Inside a lathe's cutting room an iron stand carries a tool post, and its right side is an open channel in which chips would pack; a guard must shut off that side, and the corner behind it, from the chip opening in the floor. With x to the right from the stand's left face, y rearward from its front face and z up from its foot, the stand measures 110 x 235 x 193 and is tapped M5 in its left face at y 30 and 208, both at z 178, the tool post lies on top of it, a partition stands at x 170, the chip opening's front edge runs at y 241, the floor is at z -2, and the plate of a parts chute ends at y 0. Chips and cutting oil from 2 bar nozzles strike the guard, nothing else loads it, and 300 a year are needed.

What has to be closed is the line between stand and partition, along the edge of the chip opening. One L of 2 mm DC01 does it with a single bend, laser cut and painted; at 300 a year a press tool would not pay.

The rear leg is 167 long. Its outer face stands at y 240, 1 mm short of the opening's edge, so chips that slide down it come off at the opening, not on the floor in front of it. It ends 5 mm before the partition and keeps 3 mm off the stand's rough cast side.

The left leg lies flat on the stand and carries the two M5 screws. It starts at y 2, just behind the chute's plate.

The guard is 193 high, the same as the stand, so it reaches up to the tool post's underside and the post can be lifted off without touching it. Its lower edge hangs 2 mm above the floor.

CAD program (FreeCAD, mm):

```python
"""Post cover.

Drawn in the machine's coordinates: the stand's corner, from which the brief measures, lies at (1230, 170, 802).
"""

import math
import FreeCAD as App
import Part
from FreeCAD import Vector

SHEET = 2
PAD_Z = 802
POST_X0 = 1230
POST_Y0 = 170
POST_Y1 = 405
POST_Z0 = 995
CLEARANCE = {3: 3.4, 4: 4.5, 5: 5.5, 6: 6.6, 8: 9, 10: 11, 12: 13.5, 16: 17.5}

POST_COVER_SCREWS = [(200, 980), (378, 980)]  # y, z

# Outer faces and ends of the bent sheet
x0 = POST_X0 - SHEET
x1 = 1395
y0 = POST_Y0 + 2
y1 = POST_Y1 + 5

# Inside radius of the bend: the sheet's thickness
inner = SHEET
outer = inner + SHEET
bend = Vector(x0 + outer, y1 - outer, PAD_Z)
diagonal = Vector(-math.sqrt(0.5), math.sqrt(0.5), 0)

a = Vector(x0, y0, PAD_Z)
b = Vector(x0, bend.y, PAD_Z)
c = Vector(bend.x, y1, PAD_Z)
d = Vector(x1, y1, PAD_Z)
e = Vector(x1, y1 - SHEET, PAD_Z)
f = Vector(bend.x, y1 - SHEET, PAD_Z)
g = Vector(x0 + SHEET, bend.y, PAD_Z)
h = Vector(x0 + SHEET, y0, PAD_Z)

profile = Part.Wire([
    Part.LineSegment(a, b).toShape(),
    Part.Arc(b, bend + diagonal * outer, c).toShape(),
    Part.LineSegment(c, d).toShape(),
    Part.LineSegment(d, e).toShape(),
    Part.LineSegment(e, f).toShape(),
    Part.Arc(f, bend + diagonal * inner, g).toShape(),
    Part.LineSegment(g, h).toShape(),
    Part.LineSegment(h, a).toShape(),
])
piece = Part.Face(profile).extrude(Vector(0, 0, POST_Z0 - PAD_Z))

for y, z in POST_COVER_SCREWS:
    hole = Part.makeCylinder(CLEARANCE[5] / 2, SHEET + 2, Vector(x0 - 1, y, z), Vector(1, 0, 0))
    piece = piece.cut(hole)

result = piece
Part.show(result)
```
